We need the part that carries a crane's slew bearing housing on its deck. Take the slew axis and the deck's top face as datum.

- The housing is a steel tube, 107.95 mm outside. It passes through the deck, from 94 mm below the datum to 56 mm above.
- The deck is 6.35 mm steel with six clearance holes for M12 on a 160 mm circle, the first at 30° from the jib's forward direction. Bolt heads are 18 mm across flats.
- Two steel stop pegs, 25.4 mm in diameter, stand on your part. Their centres are 66.7 mm from the axis, at 123.7° to either side of forward.
- The deck ends 105 mm behind the axis, where it is bent down; its flat top ends at 90.65 mm.

The crane's worst overturning moment here is 885 N m, from any direction within the swing. Floors are wet and dusty. We build 40 a year.

The moment has to pass from a round tube into six bolts, so a flat ring does it. It is laser-cut from S235 and welded to the housing and the pegs, then powder coated.

The bore is 108.25 mm, which slips over the tube with 0.15 mm a side and leaves a tight joint for the weld. The outside is 190 mm: that puts 8 mm of steel outside each 13.5 mm bolt hole, seats the whole bolt head and stays inside the deck's rear edge. At the very back the rim runs 4 mm past the flat, over the bend. That does no harm, for the rear bolt heads clamp 11 mm inside the flat's end.

Thickness follows from the bolts. The hardest-pulled one takes about 4 × 885 / (6 × 0.16) = 3.7 kN, 26 mm out from the tube. One sixth of the ring at the tube is 56.5 mm wide. In 9.53 mm plate that gives 3,690 × 26 / 855 = 112 MPa, about half the yield. The pegs fall between the bolts, with room for a socket.

The model, in CadQuery:

```python
"""Housing flange."""

import cadquery as cq

INCH = 25.4
FLANGE = 9.53
CLEAR = {3: 3.4, 4: 4.5, 5: 5.5, 6: 6.6, 8: 9, 10: 11, 12: 13.5}
HOUSING_D = 4.25 * INCH
FOOT_D, FOOT_CIRCLE = 190, 160

foot_bolts = (
    cq.Workplane("XY")
    .polarArray(FOOT_CIRCLE / 2, 30, 360, 6)
    .circle(CLEAR[12] / 2)
    .extrude(FLANGE)
)

result = (
    cq.Workplane("XY")
    .circle(FOOT_D / 2)
    .circle((HOUSING_D + 0.3) / 2)
    .extrude(FLANGE)
    .cut(foot_bolts)
)
```
